Installers tighten this nut by hand, often outdoors and with cold fingers, to join a type N plug to its jack. Datum: a plane 0.5 mm ahead of the plug's outer contact; distances run back from it, in mm.

- Jack to MIL-STD-348: 5/8-24 thread. The nut's thread lies behind a clear bore of 16.2 x 4.1 and ends at 8.8.
- Plug shell inside: 16.05 in diameter from 10.8 back to the body.
- Gasket 15 in diameter from 9.3 to 10.8, which must not be touched.
- Split retaining ring on the shell: 17.2 outside, 0.8 thick, front face at 12.5. It can close to 16.2. The nut goes on from the front, over the ring, and must then stay captive and turn freely.
- Body: face at 20.5, diameter 25; the nut should be no wider.
- Pull 445 N; 20,000 a year.

All of it is round, with a fine thread, so it is turned from C360 brass bar and nickel plated.

The thread runs from 4.1 to 8.8, with clear bores of 16.2 on both sides. The rear bore passes the shell with 0.15 of play and stands 0.6 off the gasket.

A 0.8 chamfer opens the rear mouth to 17.8, so the free 17.2 ring, once centred, enters and is closed by pushing alone. It then springs into a groove 17.3 in diameter and 1.0 wide, which leaves it loose enough to turn.

Over the groove the wall is 1.05 to the root of the knurl. That ring of 60 mm² carries 445 N at 7 MPa.

For grip there is a raised diamond knurl, 20 across the tips and 10.8 long, on a 19 mm nut. A length of 17 leaves 3.5 to the body.

The model, in CadQuery:

```python
"""Coupling nut."""

from math import pi
import cadquery as cq

N_THREAD = 15.875
EDGE = 0.3
NUT_D, NUT_L, NUT_BORE, NUT_LEAD = 19, 17, 16.2, 0.8
KNURL_D, KNURL_FROM, KNURL_TO = 20, 3.7, 14.5
KNURL_TEETH, KNURL_ROWS, KNURL_DEPTH, KNURL_GAP = 50, 9, 0.3, 0.03
KNURL_ROOT_D = KNURL_D - 2 * KNURL_DEPTH
NUT_THREAD_FROM, NUT_THREAD_TO = 4.1, 8.8  # MIL-STD-348: the mouth clears a jack's plain barrel
RING_T = 0.8
RING_Z = 12.5
NUT_GROOVE_D = 17.3
GROOVE_W = 1
RING_PLAY = 0.05

across, row = pi * KNURL_ROOT_D / KNURL_TEETH / 2, (KNURL_TO - KNURL_FROM) / (KNURL_ROWS + 1)
diamond = (
    cq.Workplane("YZ")
    .workplane(offset=-KNURL_GAP)
    .polyline([(across - KNURL_GAP, 0), (0, row - KNURL_GAP), (KNURL_GAP - across, 0), (0, KNURL_GAP - row)])
    .close()
    .extrude(KNURL_GAP + KNURL_DEPTH, taper=45)
)

nut = cq.Workplane("XY").circle(NUT_D / 2).extrude(NUT_L).edges("%CIRCLE").chamfer(EDGE)
nut = nut.union(
    cq.Workplane("XY", origin=(0, 0, KNURL_FROM)).circle(KNURL_ROOT_D / 2).extrude(KNURL_TO - KNURL_FROM)
)
# 5/8-24 UNEF between two clear bores
nut = nut.faces(">Z").workplane().cboreHole(N_THREAD, NUT_BORE, NUT_L - NUT_THREAD_TO)
nut = nut.cut(cq.Workplane("XY").circle(NUT_BORE / 2).extrude(NUT_THREAD_FROM))
nut = nut.cut(
    cq.Workplane(obj=cq.Solid.makeCone(NUT_BORE / 2, 0, NUT_BORE / 2, cq.Vector(0, 0, NUT_THREAD_FROM)))
)
# closes the retaining ring as the nut is pushed on
nut = nut.faces(">Z").edges(cq.selectors.RadiusNthSelector(0)).chamfer(NUT_LEAD)
nut = nut.cut(
    cq.Workplane("XY", origin=(0, 0, RING_Z + RING_T + RING_PLAY)).circle(NUT_GROOVE_D / 2).extrude(-GROOVE_W)
)

# rolled diamond knurl, DIN 82 RGE 1.2
knurl = cq.Workplane("XY")
for n in range(KNURL_ROWS):
    knurl = knurl.add(
        cq.Workplane("XY", origin=(0, 0, KNURL_FROM + (n + 1) * row))
        .polarArray(KNURL_ROOT_D / 2, n * 180 / KNURL_TEETH, 360, KNURL_TEETH)
        .eachpoint(lambda loc: diamond.val().moved(loc), True)
    )

result = nut.union(knurl)
```
